Two of these hold a screw below a driver's nose until the bit pushes it through. The screw is M2.5 x 8, its head 4.5 mm across and 2.5 mm high, and it arrives head up through a 5 mm passage.

Zero is a point on the bit's axis, 3 mm above the passage's end; y points outwards. Each part swings on a 2 mm pin at y 6.7, z +2, in a slot 9.2 mm wide whose floor is at y 3.3. The nose is 10 mm deep from the axis. At z +9 a spring, 4.2 mm across and 5.3 mm long as fitted, starts from that floor and pushes outwards with 7.6 N.

The screw's head should rest near z -10.9. Once seated, its top is at z -16, and the parts must then shut without touching it. They must open far enough for the head, at some hundred thousand screws a year. We need 60.

The screw opens the jaws itself, so no actuator is needed. A 90 degree groove down the inner face fits a 5.1 mm circle at the top, like the passage, and narrows to 2.7 mm at the tip. The shank passes, and the head rests on the ramp at z -10.9. Pushed on, it wedges each jaw open by 4.3 degrees.

The tip is at z -15, so the jaws shut 1 mm above the seated head.

Above the passage's end the jaw steps back to y 4.7. That leaves 1.4 mm to the slot's floor, room for 7.5 degrees of swing. A pocket 3.9 mm deep seats the spring. Its 7.6 N, 7 mm above the pin, gives about 4 N at the screw.

Every screw rubs the ramps, so the jaw is tool steel O1, hardened to 56 HRC. The outline is milled from the side, groove and pocket from the inner face. The width is ground to 9 mm, for 0.1 mm of play each side.

CAD program (CadQuery, mm):

```python
"""Jaw."""

import cadquery as cq

PIN_D = 2
NOSE_FOOT = -3
JAW_W = 9
JAW_TIP = -15
JAW_PIVOT = (6.7, 2)
JAW_SPRING_Z = 9
JAW_TOP = NOSE_FOOT - 0.05
JAW = [(0.05, JAW_TIP), (4, JAW_TIP), (9.7, -6), (9.7, 12.5), (4.7, 12.5), (4.7, JAW_TOP), (0.05, JAW_TOP)]  # y, z
JAW_VEE = [(3.6, JAW_TOP), (3.6, -9.6), (1.9, JAW_TIP)]  # y, z of a 90 degree groove's root: the screw's head wedges the jaws open on its ramp
JAW_POCKET = (4.4, 3.9)

jaw = (
    cq.Workplane("YZ")
    .polyline(JAW).close()
    .moveTo(*JAW_PIVOT).circle((PIN_D + 0.1) / 2)
    .extrude(JAW_W / 2, both=True)
    .edges("|X").edges(cq.selectors.NearestToPointSelector((0, *JAW[-2])))
    .fillet(1.1)
)

(top, top_z), (knee, knee_z), (tip, tip_z) = JAW_VEE
vee = (
    cq.Workplane("XY", origin=(0, 0, top_z))
    .polygon(4, 2 * top)
    .workplane(offset=knee_z - top_z).polygon(4, 2 * knee)
    .workplane(offset=tip_z - knee_z).polygon(4, 2 * tip)
    .loft(ruled=True, combine=False)
)

pocket_d, pocket_depth = JAW_POCKET
pocket = (
    cq.Workplane("XZ", origin=(0, JAW[-2][0], JAW_SPRING_Z))
    .circle(pocket_d / 2)
    .extrude(-pocket_depth)
)

result = jaw.cut(vee).cut(pocket)
```
